This half of an induction heater's pistol-shaped head holds its parts. In mm: x back from the nose's front, y from the barrel's axis (grip toward -y), joint at z 0.

- Upper half: 2.9 mm screws from this side at (106,24), (167.5,±24), (92,-24), (168.5,-74), (145,-97), (171,-99), each inside a 5.4 mm locating ring; 1.1 mm tongue along the seam.
- Nose sleeve, x 52 to 72: bore 47.6 to 48, with a keying flat 23.3 to 23.5 below the axis; M2.5 screw at x 58, carrying 25 N forward.
- Transformer core 49.4 x 16.3 x 48.7, centred at x 136; 40 mm fan, x 172 to 182; 4 mm sponge under both, squeezed to 2.8.
- Trigger 22 x 16, back at (131.5,-45), sliding 4; 6 mm spring to x 139; microswitch at (141,-60).
- 10 mm mains-live cable: clamp at (159,-111), 9.8 mm bore, screws 20 apart; 18 mm boot at (158,-128).
- Length: x 220 at most.
- Hard set-downs; IP20.
- 3,000 a year; moulds may have two slides.

This half must keep live parts from the hand and locate them all from one side. Flame-retardant nylon with 30% glass insulates and is stiff. It is injection moulded. Ribs, screw wells and half openings all face along z, so the mould opens straight and needs no slides.

The wall is 2.5 mm. Ribs are thinner, to limit sink marks. The barrel is 60 mm outside and 55 mm inside. The core's corners lie on a circle of 2 x √(8.15² + 24.35²) = 51.4 mm, which leaves 1.8 mm there.

Only the socket behind the trigger fits its ring closely, at 5.5 mm. The other six are 5.8 mm, which leaves room for uneven shrinkage. A 1.5 mm rebate takes the tongue.

The cable's saddle lies 4.1 mm below the joint. With the clamp's 4.9 mm above it, the 10 mm sheath is squeezed to 9.0 mm. The nose's screw has a 3.5 x 4 mm insert.

CAD program (CadQuery, mm):

```python
"""Lower shell."""

import cadquery as cq
from math import radians, sin, tan

SIDES = (1, -1)
WALL, DRAFT, RIB, RIB_DRAFT, LAP = 2.5, 1.5, 1.2, 0.6, 1.1
NOSE_L = 72
NOSE_DRAFT = 0.6
NOSE_PLATE = 4
NOSE_BORE = 23.3
SEAT_Z = 22.8
SPIGOT_X = 52
NECK_SCREW_X = 58
INSERT_D, INSERT_L, INSERT_Z, SPIGOT_PLAY = 3.5, 4, 23.3, 0.25
COLLAR_X = 79
COLLAR_R = 25.5
NECK_R = 24.5
SHOULDER_X = 96
BARREL_R = 30
BARREL_END = 196
PANEL_X, PANEL_Y, PANEL_H = (109, 181), (-11, 19), 0.7
VENT_X, VENT_Y, VENT_W = (179, 185, 190), (-3, 4, 11), 2.8
REAR_VENTS = {-15: 12, -9: 17, -3: 19, 3: 19, 9: 17, 15: 12}  # y: half length
GRIP = [((83, -28.5), (83, -12), 14, 3.5, 3), ((85.5, -28.9), (85.5, -12), 14, 3.5, 3), ((99, -30.5), (104, -12), 14.5, 3.5, 3),
        ((110, -32), (126, -12), 15, 3.5, 3), ((117, -33.5), (146, -14), 15, 3.5, 3), ((120.5, -38), (160, -23), 15, 4, 4),
        ((122, -47), (165, -39), 15, 4.5, 9), ((123, -56), (170, -53), 15, 5.5, 12), ((124.5, -62), (172, -62), 15, 8, 12),
        ((131, -70), (174, -71), 15, 12, 12), ((135, -82), (176, -82), 15, 13, 12), ((139, -98), (177, -97), 15, 13, 12),
        ((142, -113), (177, -111), 15, 13, 12), ((141.5, -121), (177, -118.5), 15.5, 11, 10), ((138.5, -127), (178, -124), 16.5, 7, 5),
        ((137, -129.5), (179, -126.5), 17.5, 5, 3.5)]
GROOVES, GROOVE_W, GROOVE_DEPTH = [(154, -69.5), (156, -81.5), (158, -93.5), (160, -105.5)], 2, 0.5  # where each ends
TOWERS = [(106, 24), (167.5, 24), (167.5, -24), (92, -24), (168.5, -74), (145, -97), (171, -99)]  # shell screws
SCREW_SEAT, PILOT, PILOT_DEPTH, SCREW_CLEAR, SPIGOT = 3.5, 2.4, 10.5, 3.2, (5.4, 1)
LOCATOR, LOCATOR_PLAY = TOWERS[2], 0.05  # the ring behind the trigger fits closely, and the others have room for shrinkage
BOOT_AT = (158, -128)
BOOT_TURN = 4
BOOT_D = 18
BOOT_BORE = 12
BOOT_FLANGE = (22, 2.5)
CLAMP_AT = (159, -111)
CLAMP_SCREWS = 20
CLAMP_BORE = 9.8
SADDLE_BITE = 0.8  # the saddle's rib stands into the clamp's bore, and bites into the cable's sheath
TRIGGER_Y = -45
TRIGGER_H = 22
TRIGGER_W = 16
TRIGGER_X = (99, 111, 131.5)
TRAVEL = 4
TRIGGER_LIP = 2
PLAY = 0.2
TAIL = (14, 2.8, 12)
TAIL_Y = 10.8
TAIL_GUIDE_X = 143
SPRING_X = (124, 139)
SPRING_D = 6
CRADLE_W = 9.4
SWITCH_AT = (141, -60)
SWITCH = (10, 20, 6.4)
SWITCH_HOLES = [(2, 4.75), (2, -4.75)]
HEAD_FAN, HEAD_FAN_X = (40, 10, 32, 3.4), 172
CUSHION, CUSHION_GAP = (12, 8, 4), 2.8  # silicone sponge as cut, and the gap that squeezes it 30%
TERMINAL_RIB = 8
CORE_X = 136
CORE = (24.7, 16.3, 48.7)
CORE_PLAY = 0.3


def joined(*tools):
    """Fuses solids."""
    body = cq.Workplane()
    for tool in tools:
        body = body.union(tool)
    return body


def beyond(plane):
    """All the room on the upper side of a plane."""
    return cq.Workplane(plane).box(500, 500, 500, centered=(True, True, False))


def rounded(points, rounds=()):
    """A flat outline; rounds: (corner, radius)."""
    corners = [cq.Vector(*p) for p in points]
    face = cq.Face.makeFromWires(cq.Wire.makePolygon(corners, close=True))
    for corner, r in rounds:
        nearest = min(face.Vertices(), key=lambda v: (v.Center() - corners[corner]).Length)
        face = face.fillet2D(r, [nearest])
    return face


def grip_plane(row, lean=0):
    across = cq.Vector(*row[1]) - cq.Vector(*row[0])
    return cq.Plane(cq.Vector(*row[0]), across, across.cross(cq.Vector(0, 0, 1))).rotated((lean, 0, 0))


def grip(inset=0):
    """Half the chin and grip, inset from its skin."""
    sections, last = [], len(GRIP) - 1
    for k, (front, rear, half, front_r, rear_r) in enumerate(GRIP):
        before, after, across = GRIP[max(k - 1, 0)], GRIP[min(k + 1, last)], cq.Vector(*rear) - cq.Vector(*front)
        a, b = [inset / sin(across.getAngle(cq.Vector(*after[i]) - cq.Vector(*before[i]))) for i in (0, 1)]
        b, high, lean = across.Length - b, half - inset, half * tan(radians(DRAFT))
        section = rounded([(a, -2), (b, -2), (b - lean, high), (a + lean, high)], [(3, front_r - inset), (2, rear_r - inset)])
        plane = grip_plane(GRIP[k], {0: DRAFT, last: -DRAFT}.get(k, 0))
        sections.append(section.outerWire().moved(cq.Location(plane)))
    return cq.Solid.makeLoft(sections)


def bore_at(x):
    """Radius of the nose's drafted bore."""
    return NOSE_BORE + (x - NOSE_PLATE) * tan(radians(NOSE_DRAFT))


def seat_at(x):
    """Height of the drafted flats in the nose's bore, which take the flats of the shells' spigot."""
    return SEAT_Z + bore_at(x) - NOSE_BORE


def turned(points, rounds=()):
    """Revolves an outline (x, radius) about x; rounds: (corner, radius)."""
    start, end = cq.Vector(0, 0, 0), cq.Vector(1, 0, 0)
    return cq.Solid.revolve(rounded(points, rounds).rotate(start, end, -90), 360, start, end)


def block(x, y, z=0, grow=RIB_DRAFT, top=BARREL_R + 5):
    """A drafted block from z upward, between two x and two y: a rib, or with negative grow a window."""
    more = (top - z) * tan(radians(grow))
    return cq.Solid.makeLoft([
        cq.Wire.makePolygon([cq.Vector(x[0] - e, y[0] - e, h), cq.Vector(x[1] + e, y[0] - e, h),
                             cq.Vector(x[1] + e, y[1] + e, h), cq.Vector(x[0] - e, y[1] + e, h)], close=True)
        for e, h in ((0, z), (more, top))], True)


def post(at, d, z=0, grow=RIB_DRAFT, top=BARREL_R + 5):
    """A drafted boss or pin from z upward."""
    return cq.Solid.makeCone(d / 2, d / 2 + (top - z) * tan(radians(grow)), top - z, cq.Vector(*at, z), cq.Vector(0, 0, 1))


def rod(d, at, along, length):
    return cq.Solid.makeCylinder(d / 2, length, cq.Vector(*at), cq.Vector(*along))


def barrel_rod(d):
    """A rod along the barrel's axis."""
    return rod(d, (0, 0, 0), (1, 0, 0), BARREL_END).rotate(cq.Vector(0, 0, 0), cq.Vector(1, 0, 0), 90)


BOOT = cq.Location(cq.Vector(*BOOT_AT), cq.Vector(0, 0, 1), BOOT_TURN)
CLAMP_HOLES = [(CLAMP_AT[0] + s * CLAMP_SCREWS / 2, CLAMP_AT[1]) for s in SIDES]


def shell_skin():
    """The outside of a half shell."""
    skin = joined(turned(
        [(SPIGOT_X, 0), (SPIGOT_X, bore_at(SPIGOT_X) - SPIGOT_PLAY), (NOSE_L, bore_at(NOSE_L) - SPIGOT_PLAY), (NOSE_L, COLLAR_R), (COLLAR_X, COLLAR_R),
         (COLLAR_X + 1, NECK_R), (SHOULDER_X, NECK_R), (SHOULDER_X + 2, BARREL_R), (BARREL_END - 3, BARREL_R), (BARREL_END, 0)], [(7, 4), (8, 2)]))
    panel = (
        cq.Workplane(origin=(sum(PANEL_X) / 2, sum(PANEL_Y) / 2, 0))
        .sketch()
        .rect(PANEL_X[1] - PANEL_X[0], PANEL_Y[1] - PANEL_Y[0])
        .vertices()
        .fillet(4)
        .finalize()
        .extrude(BARREL_R + 5, taper=DRAFT)
        .intersect(barrel_rod(2 * (BARREL_R + PANEL_H)))
    )
    skin = skin.union(panel).union(grip())
    grooves = joined(*[block((110, x), (y - GROOVE_W / 2, y + GROOVE_W / 2), -1, 1) for x, y in GROOVES])
    skin = skin.cut(grooves.cut(grip(GROOVE_DEPTH)))
    # vents, each with a scoop ahead of it
    scoop, mouth, end = VENT_X
    vents = joined(*[block((scoop, end), (y - VENT_W / 2, y + VENT_W / 2), 20, DRAFT) for y in VENT_Y])
    skin = skin.cut(vents.cut(turned([(scoop - 1, 0), (scoop - 1, BARREL_R + 1), (mouth, BARREL_R - 1.2), (mouth + 0.5, 0)])))
    # flat that keys the nose
    flat = (
        cq.Workplane("XZ")
        .polyline([(x, seat_at(x) - 0.05) for x in (NOSE_PLATE, NOSE_L)] + [(NOSE_L, BARREL_R)])
        .close()
        .extrude(TERMINAL_RIB, both=True)
    )
    skin = skin.cut(flat)
    for d, z in (INSERT_D, INSERT_Z - INSERT_L), (INSERT_D - 1, 10):  # the insert is sunk to a shoulder
        skin = skin.cut(rod(d, (NECK_SCREW_X, 0, z), (0, 0, 1), BARREL_R))
    return skin.intersect(beyond(cq.Plane.XY()))


def shell_towers():
    # Cored wells for the screws' heads, on the lower shell's outside
    return joined(*[post(at, 6, SCREW_SEAT) for at in TOWERS])


def shell_ribs():
    # Ribs and bosses inside a half shell
    half, (tip, _, rear) = TRIGGER_H / 2 + PLAY, TRIGGER_X
    fan_x, seat = (HEAD_FAN_X - PLAY, HEAD_FAN_X + HEAD_FAN[1] + PLAY), CUSHION[1] / 2
    core_x, core_y, core_z = (CORE_X - CORE[0] - CORE_PLAY, CORE_X + CORE[0] + CORE_PLAY), CORE[1] / 2 + CORE_PLAY, CORE[2] / 2
    stop = (rear + TRAVEL + 0.1, rear + TRAVEL + 1.5)

    # fan slot
    ribs = joined(*[block((x, x + RIB), (-BARREL_R, BARREL_R)) for x in (fan_x[0] - RIB - 0.25, fan_x[1] + 0.25)])
    ribs = ribs.cut(barrel_rod(HEAD_FAN[0] - 2))
    for s in SIDES:
        ribs = ribs.union(block(fan_x, (s * seat - RIB / 2, s * seat + RIB / 2), HEAD_FAN[0] / 2 + CUSHION_GAP))

    # cradle of the transformer's core
    cradle = joined(
        block((core_x[0] - 4, core_x[1] + 4), (-RIB / 2, RIB / 2), core_z - 4),
        *[block((x - RIB / 2, x + RIB / 2), (-core_y - 5, core_y + 5), core_z - 4) for x in (CORE_X - 20, CORE_X + 20)],
    ).cut(block(core_x, (-core_y, core_y), core_z - 4, -RIB_DRAFT))
    ribs = ribs.union(cradle).union(block(core_x, (-seat, seat), core_z + CUSHION_GAP))

    # trigger guide and forward stop
    guide = joined(
        block((rear - TRIGGER_LIP - 1.5, rear - TRIGGER_LIP - 0.1), (TRIGGER_Y - half - 4, TRIGGER_Y + half + 4), top=16)
    ).cut(block((tip, rear), (TRIGGER_Y - half, TRIGGER_Y + half), -1, -RIB_DRAFT, TRIGGER_W / 2 + PLAY))
    ribs = ribs.union(guide)

    # rear stop with the spring's cradle, and the spring's seat
    spring = joined(
        *[block(x, (TRIGGER_Y - CRADLE_W / 2, TRIGGER_Y + CRADLE_W / 2), top=16) for x in (stop, (SPRING_X[1] + 0.03, SPRING_X[1] + 1.4))],
        block(stop, (TRIGGER_Y - half - 2, TRIGGER_Y + half + 2), TAIL[2] / 2 + 0.5, top=16),
    ).cut(rod(SPRING_D + 0.4, (rear, TRIGGER_Y, 0), (1, 0, 0), SPRING_X[1] - rear - 1))
    ribs = ribs.union(spring)

    # guide of the trigger's tail, and a fence that keeps the wires from its end
    y, slot, fence = TRIGGER_Y + TAIL_Y, (TAIL[1] + PLAY) / 2, rear + TAIL[0] + TRAVEL + 0.7
    tail = joined(
        *[block((x, x + RIB), (y - slot - 3, y + slot + 3), top=16) for x in (TAIL_GUIDE_X, fence)]
    ).cut(block((rear, rear + TAIL[0]), (y - slot, y + slot), -1, -RIB_DRAFT, TAIL[2] / 2 + PLAY / 2))
    ribs = ribs.union(tail)

    for x, y in SWITCH_HOLES:
        at = (SWITCH_AT[0] + x, SWITCH_AT[1] + y)
        ribs = ribs.union(post(at, 4, SWITCH[2] / 2, top=16)).union(post(at, 2.2, 0.3, top=4))

    # backs the boot's flange
    backing = joined(
        block((-22, 22), (WALL + BOOT_FLANGE[1] + 0.1, WALL + BOOT_FLANGE[1] + 0.1 + RIB), top=18)
    ).cut(rod(BOOT_BORE + 2, (0, 0, 0), (0, 1, 0), 10))
    ribs = ribs.union(cq.Workplane(obj=backing.val().moved(BOOT)))

    ribs = ribs.union(post((NECK_SCREW_X, 0), INSERT_D + 4, INSERT_Z - INSERT_L - 1))
    for at in TOWERS:
        ribs = ribs.union(post(at, 9))

    # saddle of the cable clamp
    saddle = joined(
        *[post(at, 6.2, top=16) for at in CLAMP_HOLES],
        block((CLAMP_HOLES[1][0], CLAMP_HOLES[0][0]), (CLAMP_AT[1] - 1, CLAMP_AT[1] + 1), top=16),
    ).cut(rod(CLAMP_BORE, (CLAMP_AT[0], CLAMP_AT[1] - 5, -SADDLE_BITE), (0, 1, 0), 10))
    return ribs.union(saddle)


def shell_room():
    neck, barrel = bore_at(SPIGOT_X) - WALL, BARREL_R - WALL
    room = joined(turned(
        [(SPIGOT_X - 2, 0), (SPIGOT_X - 2, neck), (NOSE_L, neck), (NOSE_L + 3, NECK_R - WALL), (SHOULDER_X + 1.8, NECK_R - WALL),
         (SHOULDER_X + 4, barrel), (BARREL_END - 3 - WALL + 0.25, barrel), (BARREL_END - WALL, 0)], [(5, 1.5), (6, 1)]))
    handle = joined(grip(WALL)).intersect(beyond(grip_plane(GRIP[1], DRAFT))).cut(beyond(grip_plane(GRIP[-2], -DRAFT)))
    return room.union(handle).intersect(beyond(cq.Plane.XY()))


def shell_lap(play):
    # The lower shell's rebate along the seam of barrel and grip, with play around the upper one's tongue
    middle = grip(WALL - (LAP + PLAY) / 2)
    y, ends, width, depth = BARREL_R - WALL + (LAP + PLAY) / 2, 3 * play, LAP + 4 * play, LAP + play
    x0, x1 = SHOULDER_X + 8 - ends, VENT_X[1] + ends
    lap = cq.Workplane(origin=((x0 + x1) / 2, y, 0)).rect(x1 - x0, width).extrude(depth)
    low = BOOT_AT[1] + 10 - ends
    for side, top in (max, -BARREL_R - 3), (min, SWITCH_AT[1] - 3):  # back and front of the grip
        points = []
        for k in range(17):
            at = low + k * (top + ends - low) / 16
            chord = cq.Edge.makeLine(cq.Vector(0, at, 0), cq.Vector(BARREL_END, at, 0)).intersect(middle)
            points.append(cq.Vector(side(v.X for v in chord.Vertices()), at, 0))
        path = cq.Edge.makeSpline(points)
        one, other = [
            [path.positionAt(k / 32) + path.tangentAt(k / 32).cross(cq.Vector(0, 0, s * width / 2)) for k in range(33)]
            for s in SIDES
        ]
        strip = (
            cq.Workplane()
            .spline(one)
            .lineTo(other[-1].x, other[-1].y)
            .spline(other[-2::-1], includeCurrent=True)
            .close()
            .extrude(depth)
        )
        lap = lap.union(strip)
    return lap


def shell_hollow():
    """The inside of a half shell with its windows and screw holes, as the mould's core forms it."""
    half = TRIGGER_H / 2 + PLAY
    hollow = shell_room().cut(shell_ribs())
    hollow = hollow.union(
        block((TRIGGER_X[1], TRIGGER_X[2] - TRIGGER_LIP - 2), (TRIGGER_Y - half, TRIGGER_Y + half), 0, -RIB_DRAFT, TRIGGER_W / 2 + PLAY))
    hollow = hollow.union(rod(BOOT_D, (0, -2, 0), (0, 1, 0), WALL + 3).moved(BOOT))
    for y, high in REAR_VENTS.items():
        hollow = hollow.union(block((BARREL_END - 7, BARREL_END + 1), (y - 1.5, y + 1.5), 0, -DRAFT, high))
    for at in CLAMP_HOLES:
        hollow = hollow.union(post(at, PILOT, 0, -RIB_DRAFT, PILOT_DEPTH))
    for at in TOWERS:
        play = LOCATOR_PLAY if at == LOCATOR else PLAY
        hollow = hollow.union(rod(SCREW_CLEAR, (*at, 0), (0, 0, 1), SCREW_SEAT))
        hollow = hollow.union(rod(SPIGOT[0] + 2 * play, (*at, 0), (0, 0, 1), SPIGOT[1] + 0.1))
    return hollow.union(shell_lap(PLAY / 2)).intersect(beyond(cq.Plane.XY()))


shell = shell_skin().cut(shell_towers()).cut(shell_hollow())

result = shell.mirror("XY")
```
